On each wheel shaft of a cleaning robot a chain sprocket must stand 12 mm outboard of a ball bearing, and something has to pass the clamping force between them. The shaft is 15 mm. The bearing's inner ring offers a face up to 23.6 mm across, and a circlip in the housing leaves 32 mm free round the shaft. An M6 screw in the shaft's end clamps the stack with about 6 kN while it turns at 47 rpm in a closed, greased housing. With four wheels to a robot, 12,000 are needed a year.

A plain sleeve does the job, turned from stainless 304 tube so that little metal is cut away. Its length is 12 mm, faced square at both ends, because a tilted face would make the sprocket wobble.

The bore is 15.2 mm and slides over the shaft without centring on it. An outside diameter of 20 mm stays on the inner ring and well inside the circlip. The section is 133 mm², so 6 kN presses it with 45 MPa, far below what the steel bears.

The part in build123d (millimetres):

```python
"""Sprocket spacer."""

from build123d import *

B6302 = (15, 42, 13)
SHAFT_D = 15
MITRE_BACK = 30
MITRE_FRONT = 13
OUTER_BEARING_Z = 21
SPACER_D, SPROCKET_Z = 20, 46
WHEEL_CLIP_Z = OUTER_BEARING_Z + B6302[2]
SPACER_BORE = SHAFT_D + 0.2
SPACERS = {"gear": OUTER_BEARING_Z + MITRE_FRONT, "long": OUTER_BEARING_Z + MITRE_BACK, "sprocket": SPROCKET_Z - WHEEL_CLIP_Z}
length = SPACERS["sprocket"]

with BuildPart() as sleeve:
    with BuildSketch():
        Circle(SPACER_D / 2)
        Circle(SPACER_BORE / 2, mode=Mode.SUBTRACT)
    extrude(amount=length)

result = sleeve.part
```
